An underwater vehicle is hauled up by its tether, whose braid ends in a steel fitting: a 9 mm neck, 24.3 mm long, between a 15 mm shoulder and a 13 mm collar. This part is the lower half of the seat that holds the neck. It stands on a flat metal foot 30 mm wide, with the neck's axis 21 mm above the foot, and a flat-faced cap closes on it from above; two M5 bolts pass through foot, seat and cap, 9 mm to each side of the axis. The pull is 250 N along the tether, of which up to 120 N may press toward the foot. It works in fresh water, and two are needed a year.

The shoulder should carry the pull, and the bolts should not pinch the tether's cores. So the saddle is a plain block, 24 x 30 x 21 mm, whose top lies exactly on the neck's axis. The cap meets it face to face, and the half bore of 9.3 mm leaves the neck loose.

The 24 mm length fills the neck with 0.3 mm to spare. The shoulder bears on the end faces of saddle and cap at about 3 MPa, which nylon carries easily. At 21 mm above the foot, 250 N tips the block with 5.3 N m; the bolts stand 12 mm from its edge and take 220 N each.

Sintered PA12 does not corrode and needs no tool for two pieces. The bore's ends are eased by 0.4 mm, so they do not ride on the neck's corners.

The part in CadQuery (millimetres):

```python
"""Tether saddle, drawn upside down: the neck lies along x at z = 0, where the cap meets it, and the face at z = 21 stands on the foot."""

import cadquery as cq

M5_CLEAR = 5.5
LEAD_IN = 0.4
TETHER_T = 3
TETHER_W = 30
TETHER_OUT = 24
GRIP_L = 24
GRIP_PITCH = 18
TERMINATION_NECK = 9
PRINT_PLAY = 0.3
height = TETHER_OUT - TETHER_T

r, end, e = (TERMINATION_NECK + PRINT_PLAY) / 2, GRIP_L / 2, LEAD_IN
neck = (
    cq.Workplane("XY")
    .polyline([(-end, 0), (end, 0), (end, r + e), (end - e, r), (e - end, r), (-end, r + e)])
    .close()
    .revolve(360, (0, 0, 0), (1, 0, 0))
)
jaw = (
    cq.Workplane("XY")
    .box(GRIP_L, TETHER_W, height, centered=(True, True, False))
    .edges("|Z")
    .fillet(3)
    .faces(">Z")
    .workplane(origin=(0, 0, height))
    .pushPoints([(0, -GRIP_PITCH / 2), (0, GRIP_PITCH / 2)])
    .hole(M5_CLEAR)
    .cut(neck)
)

result = jaw
```
